4.2 million a year of this one: the spring contact that grips a relay's blade and passes 6 A to a brass strip.

The strip's upper face is z 0, and the blade's centre is x 0, y 0. The blade is 0.5 mm thick in x and 2.6 mm wide in y. It comes from above through a slot 1 mm wide, and its tip stops at z 0.9. The strip is 2.2 mm wide in y, and the contact is welded to it. The cell round it measures 3 x 2.8 mm, with its roof at z 6.1.

Fourteen of them hold one relay, which must pull out by hand with under 50 N, so keep each blade between 1 and 3.5 N. The air runs from −40 to +60 °C. The faces are tinned after welding, so the tin must reach them.

Phosphor bronze is springy and still conducts. Strip 0.3 mm thick and 2.4 mm wide is folded into a U in a progressive die. Its flat base lies on the brass strip, and the open sides of the loop let the welding beam in.

The two leaves lean together to a throat about 4.5 mm up, then flare to a mouth of about 1.4 mm, wider than the slot above. The throat stands 0.18 mm open, so tin gets in, and a blade moves each leaf by 0.16 mm. With a rigid root, 3 x 110,000 x 0.0054 x 0.16 / 4.36³ gives about 3.5 N. The base yields a little, so I expect 2.5 N. That is about 300 MPa at the root, and 2 x 2.5 x 0.3 = 1.5 N to pull a blade. Both figures need testing.

Together the leaves carry 6 / 1.44 = 4.2 A/mm² over a few millimetres.

The model, in FreeCAD:

```python
"""Contact. Two like leaves on a base that is welded to the strip's foot. The throat stands 0.18 open, and a 0.5 blade spreads it with 2.5 N."""

import math

import FreeCAD as App
import Part
from FreeCAD import Vector

LEAF_T = 0.3
LEAF_R = 0.6
CONTACT_L = 2.6
CONTACT_W = 2.4
LEAF = [((CONTACT_L - LEAF_T) / 2, LEAF_T / 2), ((CONTACT_L - LEAF_T) / 2, 1.8), (0.16, 4.6), (0.85, 5.7)]


def both_sides(half):
    """An outline from its half at +x."""
    return half + [(-x, y) for x, y in reversed(half)]


def strip_side(points, offset, radius):
    """The lines and arcs at this offset from a middle line with rounded corners."""
    directions = [(b - a).normalize() for a, b in zip(points, points[1:])]
    normals = [Vector(-d.z, 0, d.x) for d in directions]
    curves = []
    start = points[0] + normals[0] * offset
    for corner, n1, n2, d2 in zip(points[1:], normals, normals[1:], directions[1:]):
        turn = math.copysign(1, n1.dot(d2))
        middle = (n1 + n2).normalize()
        centre = corner + middle * (turn * radius / middle.dot(n1))
        reach = offset - turn * radius
        arc_start = centre + n1 * reach
        arc_end = centre + n2 * reach
        curves.append(Part.LineSegment(start, arc_start))
        curves.append(Part.Arc(arc_start, centre + middle * reach, arc_end))
        start = arc_end
    curves.append(Part.LineSegment(start, points[-1] + normals[-1] * offset))
    return curves


def folded(path, thickness, radius):
    """The section of a strip that is bent along this middle line."""
    points = [Vector(x, 0, z) for x, z in path]
    left = strip_side(points, thickness / 2, radius + thickness / 2)
    right = strip_side(points, -thickness / 2, radius + thickness / 2)
    end = Part.LineSegment(left[-1].EndPoint, right[-1].EndPoint)
    start = Part.LineSegment(right[0].StartPoint, left[0].StartPoint)
    outline = left + [end] + right[::-1] + [start]
    return Part.Face(Part.Wire([curve.toShape() for curve in outline]))


def contact_path():
    return both_sides(LEAF[::-1])[::-1]


section = folded(contact_path(), LEAF_T, LEAF_R)
contact = section.translated(Vector(0, -CONTACT_W / 2, 0)).extrude(Vector(0, CONTACT_W, 0))

result = contact
Part.show(result)
```
